One side of a robot's wrist needs a pivot that also houses a fast cross shaft, on the same axis. From the wrist's centre, the wrist housing ends at 54 mm, with a 58 mm bore and six M4 threads on a 69 mm circle. The forearm supports the pivot by a bearing of 80 x 100 x 10 mm, at 60 to 70 mm. The shaft turns at 4,840 rpm in two 12 x 28 x 8 mm bearings, at 46 to 54 and 72 to 80 mm. A 16 x 30 x 7 mm seal at 81 to 88 mm keeps the wrist's oil in. A pulley begins at 90 mm. The pivot bears about 1.5 kN when the forearm jerks. 400 a year.

Pivot and shaft share one axis, so I make their seats in one piece. It is turned from C45 bar, and the three bearing seats are ground in one holding, which keeps the fast shaft true to the pivot.

A 57.96 mm spigot enters the housing by 8 mm and centres the piece. The 80 mm journal runs from 54 to 70 mm, and an 86 mm flange behind it stops the forearm's bearing. The six screws pass lengthwise through the journal, 20 mm deep, with 3.2 mm of steel left outside their holes. They so need no wider flange.

Inside, a 24 mm land between the two 28 mm seats gives each small bearing a shoulder. The end narrows to a 40 mm nose, which leaves the screw heads room beside it. The nose holds the seal and ends at 88 mm, 2 mm before the pulley. All three bearing seats are slightly tight, so that the rings do not creep.

The part in CadQuery (millimetres):

```python
"""Wrist trunnion."""

import math
import cadquery as cq

CLEAR = {3: 3.4, 4: 4.5, 5: 5.5, 6: 6.6, 8: 9, 10: 11, 12: 13, 16: 18}
LEAD = 0.5  # lead-in of seats and spigots
FIT = 0.04
STEEL_TIGHT = 0.012  # a thin ring on or in steel: k5, N6


def polar(r, angle, x=0, y=0):
    return x + r * math.cos(math.radians(angle)), y + r * math.sin(math.radians(angle))


def ring(d, count, start=0):
    return tuple(polar(d / 2, start + 360 * k / count) for k in range(count))


FLOOR_Y = 70
WRIST_Y = 54
WRIST_BORE = 58
SHAFT_BEARING = (12, 28, 8)
SHAFT_SEAT, SHAFT_SEAL, SHAFT_SEAL_Z = SHAFT_BEARING[1] - STEEL_TIGHT, (16, 30, 7), 88
WRIST_TRUNNION = [(SHAFT_SEAT, 46, LEAD), (WRIST_BORE - FIT, 46, 1), (WRIST_BORE - FIT, WRIST_Y), (80 + STEEL_TIGHT, WRIST_Y, 1), (80 + STEEL_TIGHT, FLOOR_Y), (86, FLOOR_Y), (86, 74, LEAD),
                  (40, 74), (40, SHAFT_SEAL_Z, LEAD), (SHAFT_SEAL[1], SHAFT_SEAL_Z, LEAD), (SHAFT_SEAL[1], 81), (SHAFT_SEAT, 81, 0.3), (SHAFT_SEAT, 72), (24, 72), (24, 54), (SHAFT_SEAT, 54)]
WRIST_TRUNNION_BOLTS = ring(69, 6, 30)
BOLT_M, BOLT_GRIP = 4, 20


def contour(profile):
    """The corners (radius, height) of a turned outline, with its chamfers."""
    points, out = [cq.Vector(p[0] / 2, p[1]) for p in profile], []
    for k, (p, row) in enumerate(zip(points, profile)):
        sides = points[k - 1], points[(k + 1) % len(points)]
        out += [p + (q - p).normalized() * row[2] for q in sides] if len(row) > 2 else [p]
    return [(p.x, p.y) for p in out]


def turned(profile):
    return cq.Workplane("XZ").polyline(contour(profile)).close().revolve(360, (0, 0, 0), (0, 1, 0))


def make_wrist_trunnion():
    """A turned piece with one ring of clearance holes."""
    holes = (
        cq.Workplane("XY", origin=(0, 0, WRIST_Y))
        .pushPoints(WRIST_TRUNNION_BOLTS)
        .circle(CLEAR[BOLT_M] / 2)
        .extrude(BOLT_GRIP)
    )
    return turned(WRIST_TRUNNION).cut(holes)


result = make_wrist_trunnion()
```
